- **Job:** one of the two front-to-back members in the base of a desktop engraving machine. It lies on the bench and carries one side of the gantry.
- **Datum:** the rear cross member's centre line, measured forwards.
- **Cross members:** 20 x 20 mm, butting on the rail's inner face at 0 and 220, with tops level with the rail's. Their brackets take an M5 screw at 28 and at 192.
- **Upright:** 20 x 20 mm, standing on the top face at 0. Its bracket has an M5 screw at 28, and its brace one at 89.
- **Brackets:** each has a locating tab 6 mm wide and 1.5 mm proud, in line with its screw.
- **Adjustment:** the owner must be able to shift every joint a little to square the frame.
- **Load:** up to 3.3 N m of tilt from the upright.
- **Surroundings:** indoors, abrasive dust, bare hands.
- **Quantity:** 6,000 a year.

Screws come into two faces at four places, and all must be adjustable. Drilled and tapped holes would fix them. A slot along each face doesn't, so the rail is a length of 20 x 20 T-slot extrusion in 6063-T6, and the saw is the only cutting machine that it needs.

It is 240 mm long: 220 between the cross members' centres and half a member's width at each end, so the corners finish flush.

The slot is 6.2 mm wide, which guides the brackets' 6 mm tabs. Behind 1.8 mm lips it opens to 11 mm for M5 slot nuts. It is 6.1 mm deep, and 1.5 mm diagonal webs join the corners to the core. A 5 mm bore runs through the middle.

Tumbling takes off the saw's burrs, and natural anodising keeps the metal from marking hands.

The part in build123d (millimetres):

```python
"""Side rail, about its middle: z runs forwards and y up. The rear cross member's centre line is at z = -110."""

import math
from functools import cache
from build123d import *

MODULE = 20
HALF = MODULE / 2
SLOT_W, SLOT_LIP, SLOT_ROOM, SLOT_DEPTH = 6.2, 1.8, 11, 6.1
SLOT_MOUTH, SLOT_MOUTH_DEPTH = 7.2, 0.4
PROFILE_WEB, PROFILE_R, PROFILE_BORE = 1.5, 1.5, 5
RAIL_L = 240


@cache
def profile_section(cells):
    """T-slot section of so many 20 mm cells along x, with a void between neighbours."""
    web = PROFILE_WEB / math.sqrt(2)
    core, lip = HALF - SLOT_DEPTH, HALF - SLOT_LIP
    flank = [(SLOT_MOUTH / 2, HALF), (SLOT_MOUTH / 2, HALF - SLOT_MOUTH_DEPTH), (SLOT_W / 2, HALF - SLOT_MOUTH_DEPTH), (SLOT_W / 2, lip),
             (SLOT_ROOM / 2, lip), (SLOT_ROOM / 2, SLOT_ROOM / 2 + web), (core - web, core)]
    slot = flank[::-1] + [(-x, y) for x, y in flank]
    neck = HALF - SLOT_ROOM / 2 - PROFILE_WEB
    quarter = [(SLOT_DEPTH, core - web), (neck, HALF - neck - web), (neck, lip)]
    upper = quarter + [(-x, y) for x, y in quarter[::-1]]
    centres = [MODULE * (k - (cells - 1) / 2) for k in range(cells)]
    with BuildSketch() as section:
        RectangleRounded(cells * MODULE, MODULE, PROFILE_R)
        with Locations(*[Pos(x, 0) * Rot(0, 0, a) for x in centres for a in (0, 180)], Pos(centres[0], 0) * Rot(0, 0, 90), Pos(centres[-1], 0) * Rot(0, 0, -90)):
            Polygon(*slot, align=None, mode=Mode.SUBTRACT)
        with Locations(*[(x, 0) for x in centres]):
            Circle(PROFILE_BORE / 2, mode=Mode.SUBTRACT)
        for x in centres[1:]:
            with Locations((x - HALF, 0)):
                Polygon(*upper, *[(-u, -v) for u, v in upper], align=None, mode=Mode.SUBTRACT)
    return section.sketch


length = RAIL_L
cells = 1

with BuildPart() as bar:
    extrude(profile_section(cells), amount=length / 2, both=True)

result = bar.part
```
